- Soft end stop for the piston of an air cylinder; two share the load.
- Datum: the flat floor in the rear cap, with the cylinder's centre line.
- Each sits on a cast peg 19.1 mm from the centre line, 4 mm high, tapering from 4.6 mm at the floor to 4.3 mm, and is bonded there.
- Room round the peg: a boss reaches 12.65 mm from the centre line, and the outer wall begins at 26.1 mm with a 0.7 mm radius at the floor.
- The cap's metal rim stands 5 mm above the floor. The piston's flat back must never touch it.
- Load: up to 1.4 kN at 0.8 MPa for the pair, held as long as the clamp is open, after a light impact each cycle.
- Cylinder grease. Yearly: 12,000 pieces.

The piston leans on this piece for minutes at a time, so it must spring back as well as soften the blow. TPU does both, resists grease and can be injection moulded, which is cheap at 12,000 a year.

The height is 6 mm, so it stands 1 mm above the metal rim. Each one carries 0.7 kN on roughly 90 mm² at its top, about 8 MPa. The estimated squeeze is 0.7 mm in TPU of 95 Shore A, which leaves 0.3 mm before metal meets metal; that is to be tested. The hardness must be ordered with the material, for a much softer grade would use up that gap.

The diameter of 12.4 mm nearly fills the space between boss and wall, because more area means less squeeze. The top edge is tapered back to 11.4 mm, giving the rubber somewhere to bulge. The hole is 4.2 mm at the base and 4.0 mm at the top, smaller than the peg, so the piece stretches over it and grips. The bond keeps it there, for the peg narrows toward its tip and the stretched TPU slackens with time. The hole runs right through, which keeps the shape simple to mould.

The model, in FreeCAD:

```python
"""Bumper. z = 0 is its base, on the cap's floor; the z axis is its peg's, 19.1 mm from the cylinder's centre line."""

import FreeCAD as App
import Part
from FreeCAD import Vector

BUMPER_D = 12.4
BUMPER_BORE = 4.2
BUMPER_H = 6


def turned(*profile):
    """A solid about Z through (diameter, z)."""
    points = [Vector(d / 2, 0, z) for d, z in profile]
    face = Part.Face(Part.makePolygon(points + points[:1]))
    return face.revolve(Vector(0, 0, 0), Vector(0, 0, 1), 360)


bumper = turned((BUMPER_BORE, 0), (BUMPER_D, 0), (BUMPER_D, 2), (BUMPER_D - 0.2, BUMPER_H - 0.4), (BUMPER_D - 1, BUMPER_H), (BUMPER_BORE - 0.2, BUMPER_H))

result = bumper
Part.show(result)
```
